A small motor twists a robot's thumb through two pairs of spur gears. This is the wheel of the first pair.
- It meshes with a steel pinion on the motor: 7 teeth, module 0.3, pressure angle 25°, profile shift +0.3, 0.9 mm wide, at 7.14 mm between centres.
- It sits on the second pinion's steel shaft, which has the same 7 shifted teeth, turned down there to 1.14 mm radius over a length of 0.8 mm. It must turn with that shaft without slip.
- The motor gives 0.9 mN m steadily and 2.08 mN m at stall, and runs at up to 12,800 rpm.
- The pocket round it has a radius of 6.55 mm.
- Greased, closed in, at room temperature.
- Five are made a year.

The centre distance settles the tooth count: 7.14 / 0.3 - 0.3 = 23.5, which is half of 7 + 40. Forty teeth make the wheel 12.6 mm across, with 0.25 mm of air in its pocket, and reduce the speed 5.7 times.

The forces are small. At stall the pinion pushes with 2.08 / 1.05 = 2 N. Brass carries that easily at 0.8 mm width, cuts cleanly at this tooth size and runs well against steel. The teeth are hobbed.

A plain press fit on so thin a wheel could slip, and the shaft already has teeth. So the bore is broached to the shaft's own turned-down teeth, 0.01 mm tight, and pressed on. At stall it passes 2.08 x 40 / 7 = 12 N mm, about 2 N on each of the seven teeth. The wheel is as wide as that length of the shaft and needs no hub.

The model, in build123d:

```python
"""Large gear."""

import math
from build123d import *

module, backlash = 0.3, 0.03
pinion_shift = 0.3
pinion_tip = 0.04  # added to a shifted pinion's addendum: contact ratio 1.17 or more, and over 1 with all the play taken up
spur_angle = 25
small_z = 7
large_z = 40
tip_sun_z = 11
large_w = 0.8
CUT = Mode.SUBTRACT


def polar(r, angle, centre=(0, 0)):
    return centre[0] + r * math.cos(math.radians(angle)), centre[1] + r * math.sin(math.radians(angle))


def outline(*points, mode=Mode.ADD):
    """A polygon; a third number rounds that corner."""
    if sum(a[0] * b[1] - a[1] * b[0] for a, b in zip(points, points[1:] + points[:1])) < 0:
        points = points[::-1]
    face = Face(Wire.make_polygon([p[:2] for p in points]))
    for p in points:
        if len(p) > 2:
            face = face.fillet_2d(p[2], [face.vertices().sort_by_distance(p[:2])[0]])
    add(face, mode=mode)


def half_tooth(z, pressure, r, thin):
    """Half the angle that an involute tooth spans at radius r, in degrees."""
    a = math.radians(pressure)
    b = math.acos(min(module * z / 2 * math.cos(a) / r, 1))
    return math.degrees((math.pi * module / 2 - thin) / (module * z) + math.tan(a) - a - math.tan(b) + b)


def tip_r(z):
    return module * (z / 2 + 1) + pinion_tip * (z <= tip_sun_z)


def thinning(pressure, shift):
    return backlash - 2 * shift * module * math.tan(math.radians(pressure))


def gear_face(z, pressure=spur_angle, teeth=None, shift=0):
    """A spur gear with a tooth on +x; teeth, a range of tooth numbers, gives a sector of it."""
    root, tip = module * (z / 2 - 1.25 + shift), tip_r(z)
    foot = max(root, module * z / 2 * math.cos(math.radians(pressure)))
    thin, rim = thinning(pressure, shift), []
    for k in teeth or range(z):
        on = lambda r, s, k=k: polar(r, 360 * k / z + s * half_tooth(z, pressure, r, thin))
        for s in (-1, 1):
            flank = [on(foot, s), on((2 * foot + tip) / 3, s), on(tip, s)][::-s]
            rim.append(Edge.make_line(flank[0], flank[2]) if z > 80 else Edge.make_three_point_arc(*flank))
            if foot > root:
                rim.append(Edge.make_line(on(root, s), on(foot, s)))
        rim.append(Edge.make_line(on(tip, -1), on(tip, 1)))
        if not teeth or k < teeth[-1]:
            rim.append(Edge.make_line(on(root, 1), on(root, -1, k + 1)))
    if teeth:
        rim += [Edge.make_line((0, 0), on(root, -1, teeth[0])), Edge.make_line((0, 0), on(root, 1))]
    face = Face(Wire(rim))
    return face if face.normal_at().Z > 0 else -face


def toothed_hole(z, pressure, radii, thin):
    """Corners of a broached hole with a tooth gap on +x."""
    flank = [(r, half_tooth(z, pressure, r, thin)) for r in radii]
    return [polar(r, 360 * k / z + s * a) for k in range(z) for s in (-1, 1) for r, a in flank[::-s]]


def spline(z, pressure, shift=0):
    """Takes a pinion's teeth, turned down to half their height, 0.01 tight."""
    r = module * (z / 2 + shift)
    return toothed_hole(z, pressure, [r - 1.1 * module, r - 0.5 * module, r - 0.01], thinning(pressure, shift) + 0.01)


z = large_z

with BuildPart() as p:
    with BuildSketch():
        add(gear_face(z))
        outline(*spline(small_z, spur_angle, pinion_shift), mode=CUT)
    extrude(amount=large_w)

result = p.part
```
